This is the outer shell of an automatic powder gun, which holds a 100 kV cascade potted in epoxy. The datum is the rear edge, on the support tube's axis. From behind enters an adapter centred 7.2 mm below the axis: 37.5 mm wide and 53.6 mm high for 14 mm, then 36.4 x 52.2 mm up to 59 mm. Two M3 screws hold it from below, 7 mm either side of centre and 8 mm in. The cascade, 14 mm in diameter, lies 19 mm below the axis, from 45 to 155 mm.

At 228 mm a 30 mm round electrode holder seats on the front end. A sleeve, 38 mm outside with an M33 x 1.5 internal thread, starts at 179 mm and pulls the holder on. The resin is poured in from the front. Each machine has four guns, so 480 are needed a year.

A deep, thin insulating shell is poor work for a mill, and 480 a year can carry one mould. I choose flame-retardant ABS with a wall of 2.5 mm, of which 2 mm is left under the sunken side panels.

The rear is 43 mm wide and 59.5 mm high, to take the adapter. Forward of it the underside steps up, staying just below the cascade, and the shell ends in a 39 mm round that meets the sleeve. Because it narrows all the way, one long core draws out at the rear.

The outer halves part sideways. Top and bottom therefore fall away by 0.3 mm from the middle to the sides, and the shallow side panels release as well.

The nose is moulded plain, 32.96 mm across where the thread goes. The outer halves could mould the thread as well, since they part across it, but would leave their seam on it; cut afterwards, it runs clean. The two M3 holes are drilled and countersunk afterwards too, so the mould needs no slides for them. The open nose, 24 mm inside at its mouth, lets the resin in.

CAD program (build123d, mm):

```python
"""Gun body. z runs along the support tube's axis toward the nozzle, y is up; the rear edge lies at z = 347."""

from build123d import *

CUT = Mode.SUBTRACT
SIDES = (1, -1)
RIGHT = (1, 0, 0)
BACK = (0, 1, 0)
FRONT = (0, -1, 0)
CLEAR = {3: 3.4, 4: 4.5, 5: 5.5, 6: 6.6, 8: 9, 10: 11}  # clearance holes
BODY_BACK = 347
BODY_STEP = 424
BARREL_END = 526
NOSE_END = 575
GUN_SECTIONS = [  # station, width, top, bottom, top radius, bottom radius
    (BODY_BACK, 43, 22.5, -37, 16, 7), (BODY_STEP - 3, 41.5, 21.7, -36.2, 16, 7), (BODY_STEP + 3, 41.3, 21.6, -30.5, 16, 9),
    (506, 39.7, 20.3, -29.7, 17, 10), (516, 39.4, 20.1, -27.5, 18, 13), (BARREL_END, 39, 19.5, -19.5, 19, 19)]
GUN_SLEEVE_D = 38
GUN_WALL = 2.5
NOSE_CREST = 32.96
NOSE_D = 30
GUN_SCREWS = [(-7, 355), (7, 355)]
GUN_SCREW_SEAT = -36.7


def outline(points):
    """A polygon; a third number rounds that corner."""
    with BuildSketch() as s:
        Polygon(*[p[:2] for p in points], align=None)
        for x, y, r in (p for p in points if len(p) == 3):
            fillet(s.vertices().sort_by_distance((x, y, 0))[0], r)
    return s.sketch


def spun(points, mode=Mode.ADD):
    """Revolves (diameter, z) points about z."""
    revolve(Plane.XZ * outline([(d / 2, *rest) for d, *rest in points]), Axis.Z, mode=mode)


def on(point, way, x=None):
    """Places a piece's origin on a point with its z along a way."""
    return Location(Plane(point, x_dir=x or (BACK if way[0] else RIGHT), z_dir=way))


def gun_shell(inset, mode):
    """Lofts the body's sections; top and bottom fall away from the parting line."""
    sections = []
    for k, (z, w, top, low, crown, r) in enumerate(GUN_SECTIONS):
        half = [(w / 2 - inset, low + inset + 0.3, r - inset), (w / 2 - inset, top - inset - 0.3, crown - inset)]
        sections.append(Plane.XY.offset(z - inset * k / 5) * outline([(0, low + inset), *half, (0, top - inset), *[(-x, y, q) for x, y, q in half[::-1]]]))
    loft(sections, ruled=True, mode=mode)


def gun_hollow(mode, gap=0):
    gun_shell(GUN_WALL + gap, mode)
    bore = NOSE_D - 2 * (GUN_WALL + gap)
    spun([(0, BARREL_END - 5), (bore + 0.4, BARREL_END - 5), (bore - 1, NOSE_END), (0, NOSE_END)], mode)


def gun_moulding():
    with BuildPart() as p:
        gun_shell(0, Mode.ADD)
        for s in SIDES:  # sunken side panels
            with BuildSketch(Plane((s * 20.15, 0, BODY_STEP), BACK, (s, 0, 0.01))) as panel:
                add(outline([(-18, s * 7, 2), (1, s * 7, 2), (1, s * 79, 2), (-18, s * 69, 2)][::s]))
            extrude(panel.sketch, amount=2, mode=CUT)
        # threaded nose
        spun([(0, BARREL_END), (GUN_SLEEVE_D, BARREL_END), (NOSE_D, BARREL_END + 0.4), (NOSE_D, BARREL_END + 4), (NOSE_CREST, BARREL_END + 5.5),
              (NOSE_CREST, BARREL_END + 19), (NOSE_D, BARREL_END + 20.5), (NOSE_D - 1, NOSE_END), (0, NOSE_END)])
        gun_hollow(CUT)
    return p.part


with BuildPart() as p:
    add(gun_moulding())
    with Locations(*[on((x, GUN_SCREW_SEAT, z), FRONT) for x, z in GUN_SCREWS]):
        CounterSinkHole(CLEAR[3] / 2, 3.4, GUN_WALL + 1, 90)

result = p.part
```
